Cooling air enters a small camera quadcopter through a recess on top of its nose. This part closes the recess's open rear end and lets the air through.

Datum: the middle of the recess floor, at its rear edge. The recess is 14.6 mm wide. Its side walls and floor are 1.0 mm thick, and the part seats from inside the ABS shell against their rear ends. The roof's underside arches overhead, about 4.6 mm above the datum in the middle.

A status lamp shines up through a notch in the floor, 4.6 mm wide and reaching 2.4 mm forward. Break up its light. A snap hook stands 5.5 mm forward; stay 2 mm clear of it.

Leave at least 7.5 mm² open, with no opening through the part wider than 1 mm. The only load is a fingertip. We need 100,000 a year.

The part is a plate with openings, plus something over the lamp to scatter its light. I mould both as one piece in ABS, which cements well to the ABS shell.

The plate is 1.1 mm thick and 16 mm wide, so it overlaps each side wall's end by 0.7 mm. It reaches 1.0 mm below the floor's top face, which covers the floor's edge, and its top is arched to follow the roof.

Seven fins at 1.95 mm pitch stand 2.9 mm forward. That covers the lamp's notch and leaves 2.6 mm to the hook. Each slopes down from the plate's top toward the floor. They thin from 1.3 mm at the root to 0.7 mm at the tip, about 6° a side, so they leave the mould easily.

Between the roots are six slots, 0.65 × 2.4 mm at the front and slightly tapered. They give about 9 mm² of opening.

The part in build123d (millimetres):

```python
"""Nose grille. Air inlet above the status lamp; the fins point along +z."""

from build123d import *

WALL = 1.0
FLAT = 1.1  # flat webs that the melt has far to run through
WELL_W = 14.8
FINS = 7
FIN_PITCH = 1.95
FIN_ROOT, FIN_TIP, FIN_OUT = 1.3, 0.7, 2.9
symmetric = lambda half: [*half, *((-x, y) for x, y in reversed(half) if x)]

half, high = WELL_W / 2 + 0.6, 4.2
with BuildPart() as fin:
    with BuildSketch(Plane.YZ):
        Polygon((0.15, 0), (high - 0.3, 0), (high - 0.6, 0.7), (0.2, FIN_OUT), align=None)
    extrude(amount=FIN_ROOT, both=True)
    with BuildSketch(Plane.XZ):
        Polygon(*symmetric([(FIN_ROOT / 2, 0), (FIN_TIP / 2, FIN_OUT)]), align=None)
    extrude(amount=high, both=True, mode=Mode.INTERSECT)
with BuildPart() as grille:
    with BuildSketch():
        with BuildLine():
            Polyline((-half + 0.9, high - 0.3), (-half, high - 1.4), (-half, -WALL), (half, -WALL), (half, high - 1.4), (half - 0.9, high - 0.3))
            ThreePointArc((half - 0.9, high - 0.3), (0, high + 0.35), (-half + 0.9, high - 0.3))
        make_face()
    extrude(amount=-FLAT)
    with GridLocations(FIN_PITCH, 0, FINS, 1):
        add(fin.part)
    with BuildSketch(), Locations((0, 1.5)), GridLocations(FIN_PITCH, 0, FINS - 1, 1):
        Rectangle(FIN_PITCH - FIN_ROOT, 2.4)
    extrude(amount=-FLAT, taper=1, mode=Mode.SUBTRACT)

result = grille.part
```
